- Raised ridge along the right side of an engine lid. It stiffens the strip of sheet left beside a large hatch opening.
- Datum: the lid's flat top and the machine's middle.
- The lid is 1.2 mm sheet. Its edge lies 440 mm from the middle and the hatch opening's edge 222 mm. The ridge sits between them and must leave the hatch free to swing.
- Behind, it ends against the console's upright front, which rises 146 mm. The lid must still lift off past it.
- In front, a separate flat plate closes it. The plate's foot is 607 mm ahead of the console, and it leans back 85 mm for every 73 mm of height.
- Hands and knees lean on it; rain must run off.
- 150 a year.

Welded along both feet, a folded channel turns the flat strip into a closed box, which is far stiffer than the sheet alone. One piece of 1.2 mm DC01 with three bends does it.

The feet stand 436 and 240 mm from the middle. That leaves 4 mm of lid outside for the weld and 18 mm beside the hatch opening. The outer wall rises 30 mm and then slopes in to the top, 73 mm above the lid. The inner side slopes all the way down. The flat top is 113 mm wide, and water runs off both slopes.

The rear end is square and stops 2 mm short of the console, so the lid lifts freely. The front edges are cut to the closing plate's slant, which makes the ridge 605 mm long at its foot and 520 mm along the top. A separate closing plate avoids folded corners where three faces meet.

CAD program (CadQuery, mm):

```python
"""Right ridge, drawn in its place on the machine.
X points forward, with the console's front at -812. Y points left from the machine's middle. Z is the height above the floor, with the lid's flat top at 1012."""

import math
import cadquery as cq

TIN = 1.2  # body panels
BODY_Y = 440
LID_Z = 1012
RIDGE_Z = 1085
CONSOLE_X = -812
RIDGE_X, RIDGE_Y, RIDGE_TOP_Y, RIDGE_WALL = (-290, -205), (-BODY_Y + 4, -240), (-388, -275), 30  # its sloping end at top and foot; the right one's foot and top
BEND_R = 1.5 * TIN  # inside the bends
X = cq.Vector(1, 0, 0)

RIDGE = [(RIDGE_Y[0], 0.1), (RIDGE_Y[0], RIDGE_WALL), *[(y, RIDGE_Z - LID_Z) for y in RIDGE_TOP_Y], (RIDGE_Y[1], TIN / 2)]  # section, above the lid


def tip(p):
    """X of the sloping end at the height of p."""
    return RIDGE_X[1] + (p.z - LID_Z) * (RIDGE_X[0] - RIDGE_X[1]) / (RIDGE_Z - LID_Z)


# Flat panels of the section, set back from its corners to make room for the bends
corners = [cq.Vector(0, y, LID_Z + h) for y, h in RIDGE]
ways = [(b - a).normalized() for a, b in zip(corners, corners[1:])]
angles = [a.getAngle(b) for a, b in zip(ways, ways[1:])]
setbacks = [0, *[(BEND_R + TIN) * math.tan(angle / 2) for angle in angles], 0]
starts = [p + way * s for p, way, s in zip(corners, ways, setbacks)]
stops = [p - way * s for p, way, s in zip(corners[1:], ways, setbacks[1:])]

# Each bend is cut square, where the shorter of its two panels ends
back = CONSOLE_X + 2
ends = [tip(starts[0]), *[min(tip(p), tip(q)) for p, q in zip(stops, starts[1:])], tip(stops[-1])]

ridge = cq.Workplane()
for k, way in enumerate(ways):
    normal = X.cross(way)
    width = (stops[k] - starts[k]).Length
    panel = (
        cq.Workplane(cq.Plane(starts[k], X, normal))
        .polyline([(back, 0), (ends[k], 0), (ends[k + 1], width), (back, width)])
        .close()
        .extrude(-TIN)
    )
    ridge = ridge.union(panel)
    if k < len(angles):
        end = ends[k + 1]
        bend = (
            cq.Workplane(cq.Plane(stops[k] - normal * (BEND_R + TIN), X, way))
            .polyline([(back, -BEND_R), (end, -BEND_R), (end, -BEND_R - TIN), (back, -BEND_R - TIN)])
            .close()
            .revolve(math.degrees(angles[k]), (0, 0), (-1, 0))
        )
        ridge = ridge.union(bend)

result = ridge
```
